A 210 g battery pack stands in a closed bay of a floor robot and must not rattle when the robot bumps into furniture or drops off a sill. It goes in from below, through a hatch. The pack is 133 mm long and 19 mm wide, its top is rounded across the width to a radius of about 9 mm, and its crown lies 0.7 mm under the bay's flat roof, which offers 130 × 18 mm; this piece fills that gap, indoors at up to 40 °C, in 100,000 robots a year.

The gap is small and varies with the pack, so the piece must give way easily. A strip of soft foam does that. At 1 mm thick it is squeezed by 0.3 mm, or 30%, and still touches a pack that sits slightly low.

The rounded crown sinks 0.3 mm into the foam. With a 9 mm radius it touches over about 2 × √(2 × 9 × 0.3) = 4.6 mm, so a width of 8 mm covers the contact and allows for crooked placing. A length of 100 mm supports most of the pack and stays clear of the bay's ends. The corners are rounded to 2 mm. A flat outline needs only a steel-rule die and sheet stock with adhesive on one face, which holds the strip to the bay's roof before the pack goes in.

The part in build123d (millimetres):

```python
"""Battery pad."""

import math
from build123d import *

DRAFT = 0.7


def outline(points):
    """A face through corners (x, y) or (x, y, radius)."""
    corners, ends = [Vector(*p[:2]) for p in points], []
    for k, (corner, point) in enumerate(zip(corners, points)):
        if len(point) < 3 or not point[2]:
            ends.append((corner, None, corner))
            continue
        back, on = (corners[k - 1] - corner).normalized(), (corners[(k + 1) % len(corners)] - corner).normalized()
        half = math.acos(back.dot(on)) / 2
        run, rise = point[2] / math.tan(half), point[2] / math.sin(half) - point[2]
        ends.append((corner + back * run, corner + (back + on).normalized() * rise, corner + on * run))
    edges = []
    for (start, middle, end), following in zip(ends, ends[1:] + ends[:1]):
        if middle is not None:
            edges.append(Edge.make_three_point_arc(start, middle, end))
        if (following[0] - end).length > 1e-6:
            edges.append(Edge.make_line(end, following[0]))
    face = Face(Wire(edges))
    return face if face.normal_at().Z > 0 else -face


def rect(x0, x1, y0, y1, r=0):
    return outline([(x0, y0, r), (x1, y0, r), (x1, y1, r), (x0, y1, r)])


def plate(at, size, r=0, angle=0):
    return Pos(*at) * Rot(0, 0, angle) * rect(-size[0] / 2, size[0] / 2, -size[1] / 2, size[1] / 2, r)


def edges_at(shape, z):
    return shape.edges().filter_by(lambda edge: all(abs((edge @ t).Z - z) < 1e-3 for t in (0, 0.5, 1)))


def rooted(solid, z, r):
    """The solid with a fillet all round its foot, where it stands on a floor at z."""
    box = solid.bounding_box()
    floor = Solid.extrude(Pos(0, 0, z) * rect(box.min.X - 3, box.max.X + 3, box.min.Y - 3, box.max.Y + 3), (0, 0, math.copysign(1, z - box.center().Z)))
    whole = (solid + floor).solid()
    return (whole.fillet(r, edges_at(whole, z).filter_by(lambda edge: solid.distance_to(edge @ 0.5) < 0.01)) - floor).solid()


def prism(face, z0, z1, draft=DRAFT, on=Plane.XY, edge=0, root=0):
    """The sketch at its size on z0, drawn in by the draft toward z1. Heights under 3 need none. Radii: edge on z1, root round the foot on z0."""
    solid = Solid.extrude(Pos(0, 0, z0) * face, (0, 0, z1 - z0))
    if draft and abs(z1 - z0) > 2.9:
        sides = [side for side in solid.faces() if abs(side.normal_at().Z) < 0.01]
        solid = solid.draft(sides, Plane((0, 0, z0), z_dir=(0, 0, z1 - z0)), draft)
    if edge:
        solid = solid.fillet(edge, edges_at(solid, z1))
    return on.location * (rooted(solid, z0, root) if root else solid)


def pad(faces, z0, z1, draft=DRAFT, on=Plane.XY, within=None, outside=None, mode=Mode.ADD, edge=0, root=0):
    solids = [prism(face, z0, z1, draft, on, edge, root) for face in (faces if isinstance(faces, list) else faces.faces())]
    if within:
        solids = [bit for solid in solids for bit in (solid & within).solids()]
    if outside:
        solids = [bit for solid in solids for bit in (solid - outside).solids()]
    add(solids, mode=mode)


size = (100, 8)
thick = 1
r = 2

with BuildPart() as part:
    pad(plate((0, 0), size, r), 0, thick, 0)

result = part.part
```
